We need the dry box of a pool robot, for 2 m of water. Datum: middle of the pump axis, x along it, z up, mm.

- Two motors, Ø44, lie on the axis from x ±6 to ±66, shafts outward. Each has a Ø51.2 × 2 plate that must stand on a ledge at x ±66.
- Caps close the ends at x ±74. Each has an O-ring 52 × 2.5 on a Ø51.8 spigot and six Ø3.2 holes, evenly spaced at 35 from the axis, two of them at z 0.
- The battery, 69 × 38 × 56, stands at y −52 with its foot at z −17, on foam.
- The lid meets the box at z 38 with Ø3.2 holes at (±44.4, −79.5), (±45.5, −35), (±45.5, 3) and (±26, 37). Its 3 mm O-ring presses on a rim at z 41.
- Straps, 10 wide, grip a Ø56 tube at x ±57.
- Keep above z −37.

A battery fault mustn't set the box alight. 50,000 a year.

The battery asks for a flame-retardant plastic and the volume for moulding: PC-ABS V0, which is also tough and shrinks evenly enough for O-ring seats.

Box and motor tubes are one piece, so only the caps, the lid and a relief valve need seals. The box is 80 × 117 mm. Beside the motors its floor drops to z −22, which lets the battery stand low next to them. That floor is 3 mm thick and spans at most 73 mm: at 2 m, 0.31 × 0.02 × 73² / 3² = 3.7 MPa.

A battery fault needs a way out for its gas. One 18650 cell in thermal runaway gives off some 3 litres of gas. In the 0.4 litre of air left in a box without a vent that makes over 6 bar, and 0.31 × 0.6 × 73² / 3² = 110 MPa in the floor, about twice what PC-ABS bears: such a box bursts and lets the fire out. So the floor has a 12.2 mm hole at x 0, y −25, between battery and motors, for a relief valve that opens outward at 0.3 bar. That puts 0.31 × 0.03 × 73² / 3² = 5.5 MPa in the floor and at most three times as much, 17 MPa, at the hole's edge. At 0.3 bar an 8 mm bore passes some 6 litres a second, twice all the gas of the cell. Sun that warms the shut box from 20 to 60 °C adds only 0.14 bar, so the valve stays closed.

The valve is asked of its own designer: a Ø12 body with a clear bore of at least 8 mm, and a flange at most 15 mm across that lies on the floor inside, where gas presses it home. Even open, it must stay between z −15 and −35. It is bedded in epoxy before the battery goes in. These sums cover pressure only: a trial with one cell set off must still show that the walls stand its heat.

The tubes are 56 mm outside. Each bore steps from 51.8 mm to 49.6 mm at x ±66 and so forms the plate's ledge. At the mouth it widens to 55.7 mm for the O-ring, where a flange with six lobes backs it up and takes the screws.

The mould parts at the pump axis; two slides draw the bores and flanges. Bosses for the lid are webbed to the wall, outside the seal, so no screw can leak.

The model, in CadQuery:

```python
"""Housing."""

from math import cos, radians, sin, tan
import cadquery as cq

SIDES = (1, -1)
LEAST_DRAFT = 0.6
PILOT_29 = 2.4
MOTOR_X1 = 66
PLATE_SEAT_R = 26
TUBE_R, TUBE_BORE_R, TUBE_X, GLAND_R, GLAND_L = 28, 24.8, 74, 27.85, 3.4  # gland for an O-ring 52 x 2.5
LOBES = 6
LOBE_AT = 35
LOBE_D = 7.6
LOBE_L = 8.2
FLANGE_R = 30.3
BOX_L, BOX_W, BOX_Y, BOX_R, BOX_WALL, BOX_RIM, BAY_FLOOR = 80, 117, -27, 12, 3, 41, -19
LID_Z = 38
LID_PLACES = [(44.4, -79.5, -20), (45.5, -35, 0), (45.5, 3, 0), (26, 37, 90)]  # x, y, and the way that the lug points
BATTERY, BATTERY_Y = (69, 38, 56), -52
VALVE_AT, VALVE_HOLE = (0, -25), 12.3  # relief valve with a 12 mm body


def lean(height, angle):
    return height * tan(radians(angle))


def peg(d, start, end, draft=1.0, way=(0, 0, 1)):
    """A round feature along an axis, d across at start; it narrows toward end by the draft."""
    way, length = cq.Vector(way), abs(end - start)
    origin, direction = way * start, way * (1 if end > start else -1)
    if draft:
        shape = cq.Solid.makeCone(d / 2, d / 2 - lean(length, draft), length, origin, direction)
    else:
        shape = cq.Solid.makeCylinder(d / 2, length, origin, direction)
    return cq.Workplane(obj=shape)


def tapered(length, width, r, z0, z1, draft=1.0):
    """A block, length x width at z0, that narrows toward z1 by the draft."""
    less = lean(abs(z1 - z0), draft)
    sections = []
    for z, inset in ((z0, 0), (z1, less)):
        section = cq.Sketch().rect(length - 2 * inset, width - 2 * inset)
        if r:
            section = section.vertices().fillet(r - inset)
        sections.append(section.moved(cq.Location(cq.Vector(0, 0, z))))
    return cq.Workplane("XY").placeSketch(*sections).loft(ruled=True)


def copies(shape, places):
    """The shape at each of the places on a workplane's stack."""
    return places.eachpoint(lambda place: shape.val().moved(place), True)


def ring(radius):
    return cq.Workplane("YZ").polarArray(radius, 0, 360, LOBES)


def points(places):
    return cq.Workplane("XY").pushPoints(places)


X = (1, 0, 0)
LOBE_PLACES = [(LOBE_AT * cos(radians(360 * k / LOBES)), LOBE_AT * sin(radians(360 * k / LOBES))) for k in range(LOBES)]
FLANGE_BACK = [(TUBE_X - LOBE_L + lean(abs(z), 1), z) for z in (2 * LOBE_AT, 0, -2 * LOBE_AT)]


def lobed(x0, x1, draft):
    """A flange with a lobe for each screw of an end cap."""
    lobe = tapered(LOBE_D + 7, LOBE_D, LOBE_D / 2 - 0.2, x0, x1, draft)
    return (
        peg(2 * FLANGE_R, x0, x1, draft, way=X)
        .rotate((0, 0, 0), X, 180 / LOBES)
        .union(copies(lobe, ring(LOBE_AT - 3.5)))
    )


def box_pad(grow, z0, z1, draft=LEAST_DRAFT):
    return tapered(BOX_L + 2 * grow, BOX_W + 2 * grow, BOX_R + grow, z0, z1, draft).translate((0, BOX_Y, 0))


RIM_OUT = -lean(BOX_RIM, LEAST_DRAFT)
RIM_IN = RIM_OUT - 2.8
LID_LUGS = [
    cq.Location((s * x, y, 0), (0, 0, 90 - s * (90 - angle))) for s in SIDES for x, y, angle in LID_PLACES
]
CORED_LUGS = [lug for lug in LID_LUGS if abs(lug.toTuple()[0][1]) > TUBE_R]


def motor_bore():
    """Room for a motor, seat of its plate, gland of the cap's O-ring, pilot holes and coring of the lobes."""
    pilot = peg(PILOT_29, TUBE_X, TUBE_X - LOBE_L + 1.7, LEAST_DRAFT, way=X)
    core = tapered(2.4, 4.4, 0.8, TUBE_X, TUBE_X - LOBE_L + 2.2)
    bore = (
        peg(2 * TUBE_BORE_R, MOTOR_X1, 0, LEAST_DRAFT, way=X)
        .union(peg(2 * PLATE_SEAT_R, TUBE_X, MOTOR_X1, LEAST_DRAFT, way=X))
        .union(peg(2 * GLAND_R, TUBE_X, TUBE_X - GLAND_L, 0, way=X))
        .union(peg(2 * GLAND_R + 0.7, TUBE_X, TUBE_X - 1, 25, way=X))
    )
    for y, z in LOBE_PLACES:
        bore = bore.union(pilot.translate((0, y, z)))
    return bore.union(copies(core, ring(LOBE_AT - 4.1)))


bay_w = BOX_W / 2 - BOX_Y
bay_in = RIM_IN + RIM_OUT
bay = (
    tapered(BOX_L, bay_w, BOX_R, 0, BAY_FLOOR - BOX_WALL, LEAST_DRAFT)
    .translate((0, -bay_w / 2, 0))
    .edges("<Z")
    .fillet(5)
)
bay_room = (
    tapered(BOX_L + 2 * bay_in, bay_w + 2 * bay_in, BOX_R + bay_in, 0, BAY_FLOOR, LEAST_DRAFT)
    .translate((0, -bay_w / 2, 0))
    .edges("<Z")
    .fillet(1.5)
)
flange = lobed(TUBE_X - LOBE_L - 1, TUBE_X, 0.8).intersect(
    cq.Workplane("XZ")
    .polyline(FLANGE_BACK + [(TUBE_X + 1, -2 * LOBE_AT), (TUBE_X + 1, 2 * LOBE_AT)])
    .close()
    .extrude(BOX_L, both=True)
)
# Boss for a screw of the lid, webbed to the wall; those beside the tubes are cored from below
lug = peg(8.4, 0, LID_Z, LEAST_DRAFT).union(
    tapered(7, 2.8, 0, 0, LID_Z - 0.3, LEAST_DRAFT).translate((-4, 0, 0))
)
bore = motor_bore()
housing = (
    box_pad(0, 0, BOX_RIM)
    .union(box_pad(0, 0, -BOX_WALL))
    .union(bay)
    .union(peg(2 * TUBE_R, 1 - TUBE_X, TUBE_X - 1, 0, way=X))
    .union(flange)
    .union(flange.mirror("YZ"))
    .union(copies(lug, points(LID_LUGS)))
    .cut(copies(peg(PILOT_29, LID_Z, TUBE_R + 0.2, LEAST_DRAFT), points(LID_LUGS)))
    .cut(copies(peg(4.4, 0, TUBE_R + 0.2, LEAST_DRAFT), points(CORED_LUGS)))
    .cut(box_pad(RIM_IN, BOX_RIM, 0))
    .cut(bay_room, clean=False)
    .cut(bore, clean=False)
    .cut(bore.mirror("YZ"), clean=False)
)
# Cradle of the battery
for width, y in ((5, BATTERY_Y + BATTERY[1] / 2 + 2.8), (12, BATTERY_Y - BATTERY[1] / 2 - 6.3)):
    rib = tapered(2.4, width, 0, BAY_FLOOR, 14, LEAST_DRAFT)
    housing = housing.union(copies(rib, points([(x, y) for x in (-20, 20)])), clean=False)
# Hole for the relief valve, which lets out the gas of a failed cell; its flange is bedded in epoxy on the floor
housing = housing.cut(
    peg(VALVE_HOLE, BAY_FLOOR + 1, BAY_FLOOR - BOX_WALL - 1, LEAST_DRAFT).translate((*VALVE_AT, 0)),
    clean=False,
)

result = housing
```
